- Blows chips and coolant out of a machine vice, from a robot's gripper.
- Datum: a hole of Ø8.1, 30 deep, in the gripper block's front face. Retaining compound holds the part in it. A 6 mm air hose meets the part inside, 16 below the face.
- The jet must leave 160 in front of the face, 94 to one side and 200 down, and blow downward.
- A plastic sleeve of 8.2 bore and 80 long sits on the part against the face.
- The jaws sweep up to 85 in front of the face.
- Air at 6 bar. The fitter aims the jet at each customer's vice.
- Two grippers in each cell: 120 a year.

Aiming on site decides the material: copper tube can be bent a little by hand and stays there. I take 8 × 1.5, which leaves a bore of 5 and slides into the 8.1 hole. One length makes all but the hose's barb: a 16 stub in the block, then legs of 160, 94 and 200, each square to the last. The first leg carries the tube past the jaws before it turns aside, so it clears their sweep by 160 − 4 − 85 = 71. Its straight run of 136 also takes the 80 sleeve. Both bends have a radius of 24, three times the tube's diameter, which the thick wall takes without folding. Pressure hardly matters: 0.6 × 2.5 / 1.5 = 1 MPa in the wall.

The plain tube would give the air hose no joint: at 6 outside, the hose is 1 too big for the bore of 5, its own bore of 4 is 4 too small to go over the tube, and if it only butts on the end, 6 bar leaks out and pushes it off. So the stub ends in a brass barb for a 6 × 4 hose, 5 across and 10 long, with a shank of 4.9 soldered 6 deep into the bore. It reaches 16 + 10 = 26 into the hole of 30. The hose is about 7 across on the barb, so it can be drawn out through the 8.1 hole, pushed on, and slid back in with the tube. That takes 40 of slack in the hose: 16 to the face, and 24 to hold it by. The barb's bore of 3 is the narrowest place in the joint, with (3 / 4)² = 56% of the hose's area.

The part in CadQuery (millimetres):

```python
"""Nozzle."""

import cadquery as cq

NOZZLE_D = 8
NOZZLE_WALL = 1.5
NOZZLE_STUB = 16
NOZZLE_LEGS = (160, 94, 200)
NOZZLE_BEND = 24
BARB_CREST, BARB_ROOT, BARB_BORE = 5, 4, 3  # brass, for a 6 x 4 hose
BARB_SHANK, BARB_EDGES, BARB_L = 6, (2, 6), 10  # from the stub's end: the shank inward, the rest outward

a, b, c = NOZZLE_LEGS
r = NOZZLE_BEND
path = cq.Wire.assembleEdges([
    cq.Edge.makeLine(cq.Vector(-NOZZLE_STUB, 0, 0), cq.Vector(a - r, 0, 0)),
    cq.Edge.makeTangentArc(cq.Vector(a - r, 0, 0), cq.Vector(1, 0, 0), cq.Vector(a, r, 0)),
    cq.Edge.makeLine(cq.Vector(a, r, 0), cq.Vector(a, b - r, 0)),
    cq.Edge.makeTangentArc(cq.Vector(a, b - r, 0), cq.Vector(0, 1, 0), cq.Vector(a, b, -r)),
    cq.Edge.makeLine(cq.Vector(a, b, -r), cq.Vector(a, b, -c)),
])
nozzle = (
    cq.Workplane("YZ", origin=(-NOZZLE_STUB, 0, 0))
    .circle(NOZZLE_D / 2)
    .circle(NOZZLE_D / 2 - NOZZLE_WALL)
    .sweep(path)
)

end, bore, root, crest = -NOZZLE_STUB, BARB_BORE / 2, BARB_ROOT / 2, BARB_CREST / 2
shank = NOZZLE_D / 2 - NOZZLE_WALL  # 4.9 across, drawn with the solder round it
barb = (
    cq.Workplane("XY")  # half the barb's section
    .polyline([(end + BARB_SHANK, bore), (end + BARB_SHANK, shank), (end, shank), (end, root),
               *[(end - x, radius) for x in BARB_EDGES for radius in (root, crest)],
               (end - BARB_L, root), (end - BARB_L, bore)])
    .close()
    .revolve(360, (0, 0, 0), (1, 0, 0))
)

result = nozzle.union(barb)
```
